Inside a self-centring chuck, one turning part must move four jaws equally. Depths are from the chuck's face.

- It turns on a 41.96 mm hub in a 71.6 mm cavity whose floor is at 15.2 mm.
- Jaws: curved teeth at 5.5 mm pitch, 2.65 mm thick, from 14.9 to 17.9 mm depth. The jaws stand 90 degrees apart; going anticlockwise, seen from the front, each one's teeth lie a quarter pitch further out than the last one's.
- A fixed skirt, 42.2 to 46.4 mm in diameter, holds it forward at 26.55 mm.
- Two opposite bevel pinions with axes at 34.5 mm: 10 teeth, module 1.8, 30 degree pressure angle, teeth from 24 to 35 mm off the chuck's axis. Four key turns make one turn here.
- Up to 25 N m on one pinion; about 2.5 kN back from each jaw.
- The grip must hold when the key is taken out.
- Fine chips may get in.
- 1,000 a year.

Four to one against ten teeth gives 40 bevel teeth on the back. The front carries a spiral rib of 5.5 mm pitch, 2.6 mm wide and 3 mm high, which leaves the jaw teeth 0.25 mm of play. At the bore its lead angle is 5.5 / (2π x 21), or 2.4 degrees. Friction holds that, so the grip stays without the key.

Rib and gear teeth slide under high load and among chips, so the part is 16MnCr5, turned, milled and case-hardened. Only the 42 mm bore and the top of the spiral are ground, because our grinding wheels can't follow the spiral's flanks.

The outside is 71 mm. Where bore and rim cut across the spiral, the rib would run out to a thin hard edge that could chip, so it ends where it is still 2 mm wide. A plain land near the bore runs against the skirt.

The model, in CadQuery:

```python
"""Scroll. z = 0 is the top of its spiral, 15.25 mm below the chuck's face, and Z points toward that face."""

import math
import cadquery as cq

EDGE = 0.5  # usual chamfer and lead-in
CAVITY_FLOOR = 15.2
HUB_D = 42
RUN = 0.05
JAW_ANGLES = (45, 135, 225, 315)
PINION_DEPTH = 34.5
SCROLL_D, SCROLL_TOP, SCROLL_LAND = 71, CAVITY_FLOOR + RUN, 11.2
SPIRAL_PITCH = 5.5  # spiral, bevel teeth and the jaws' teeth stay as hardened, as the shop's wheels can't follow them
RIB_W, RIB_H, RIB_END_W, ARCS_A_TURN = 2.6, 3, 2, 12  # the rib is cut off where rim and bore thin it to RIB_END_W
RING_TEETH, PINION_TEETH, BEVEL_MODULE, BEVEL_PRESSURE = 40, 10, 1.8, 30
BEVEL_ADDENDUM = 0.9
BEVEL_BACKLASH = 0.2
BEVEL_ROOT_R = 0.5
TOE = 24
RING_PITCH_R = RING_TEETH * BEVEL_MODULE / 2
PINION_CONE = math.atan2(PINION_TEETH, RING_TEETH)
MODULE_ANGLE = BEVEL_MODULE * math.cos(PINION_CONE) / RING_PITCH_R
APEX_Z = SCROLL_TOP - PINION_DEPTH
JAW_FIRST_TOOTH = 1.9  # so near the tip that each jaw has two teeth on the spiral, from closed to widest
JAW_OPENING = 11


def sin(degrees):
    return math.sin(math.radians(degrees))


def cos(degrees):
    return math.cos(math.radians(degrees))


def tan(degrees):
    return math.tan(math.radians(degrees))


def polar(r, degrees, centre=(0, 0)):
    return (centre[0] + r * cos(degrees), centre[1] + r * sin(degrees))


SPIRAL_START = JAW_OPENING + JAW_FIRST_TOOTH - (SPIRAL_PITCH - RIB_W) / 2 - SPIRAL_PITCH * JAW_ANGLES[0] / 360


def spiral_angle(reach):
    """Where the rib's outer flank lies that far out."""
    return (reach - SPIRAL_START) / SPIRAL_PITCH * 360


RIB_FROM, RIB_TO = spiral_angle(HUB_D / 2 + RIB_END_W), spiral_angle(SCROLL_D / 2 - RIB_END_W + RIB_W)


def spiral_arcs(start, end, inset=0):
    """The rib's outer flank, or a line inset from it, as tangent arcs: (first point, middle point, last point)."""
    step = 360 / ARCS_A_TURN
    eye = SPIRAL_PITCH / ARCS_A_TURN / (2 * sin(step / 2))
    arcs = []
    for k in range(math.floor(start / step + 0.5), math.ceil(end / step + 0.5)):
        centre, radius = polar(eye, k * step + 90), SPIRAL_START + SPIRAL_PITCH * k / ARCS_A_TURN - inset
        a, b = max((k - 0.5) * step, start), min((k + 0.5) * step, end)
        arcs.append(tuple(polar(radius, angle, centre) for angle in (a, (a + b) / 2, b)))
    return arcs


def ring_gap(r):
    """A gap of the ring gear at that radius: the height of the point where its flanks would meet."""
    half_gap = r * math.pi / RING_TEETH / 2 + BEVEL_BACKLASH / 2
    return APEX_Z + r * math.tan(PINION_CONE) + half_gap / tan(BEVEL_PRESSURE)


def ring_tip(r):
    return APEX_Z + r * math.tan(PINION_CONE - BEVEL_ADDENDUM * MODULE_ANGLE)


def gap_section(r):
    """The outline of a gap at that radius, with its root rounded."""
    point, tip = ring_gap(r), ring_tip(r) - 0.2
    half = (point - tip) * tan(BEVEL_PRESSURE)
    centre = (0, point - BEVEL_ROOT_R / sin(BEVEL_PRESSURE))
    return (
        cq.Workplane("YZ", origin=(r, 0, 0))
        .moveTo(-half, tip)
        .lineTo(half, tip)
        .lineTo(*polar(BEVEL_ROOT_R, BEVEL_PRESSURE, centre))
        .threePointArc(polar(BEVEL_ROOT_R, 90, centre), polar(BEVEL_ROOT_R, 180 - BEVEL_PRESSURE, centre))
        .close()
        .val()
    )


bore, rim = HUB_D / 2, SCROLL_D / 2
outer, inner = spiral_arcs(RIB_FROM, RIB_TO), spiral_arcs(RIB_FROM, RIB_TO, RIB_W)

gap = cq.Solid.makeLoft([gap_section(TOE - 1), gap_section(rim + 1)], True)
gaps = cq.Workplane("XY").polarArray(0, 0, 360, RING_TEETH).eachpoint(lambda loc: gap.moved(loc))

rib = cq.Workplane("XY").moveTo(*outer[0][0])
for first, middle, last in outer:
    rib = rib.threePointArc(middle, last)
rib = rib.lineTo(*inner[-1][2])
for first, middle, last in reversed(inner):
    rib = rib.threePointArc(middle, first)
rib = rib.close().extrude(-RIB_H)
rib = rib.intersect(cq.Workplane("XY").circle(rim).circle(bore).extrude(-RIB_H))

scroll = (
    cq.Workplane("XZ")
    .polyline([(bore, -RIB_H), (rim, -RIB_H), (rim, ring_tip(rim)), (TOE, ring_tip(TOE)), (TOE - EDGE, -SCROLL_LAND),
               (bore + 0.3, -SCROLL_LAND), (bore, 0.3 - SCROLL_LAND)])
    .close()
    .revolve(360, (0, 0, 0), (0, 1, 0))
    .cut(gaps)
    .union(rib)
)

result = scroll
```
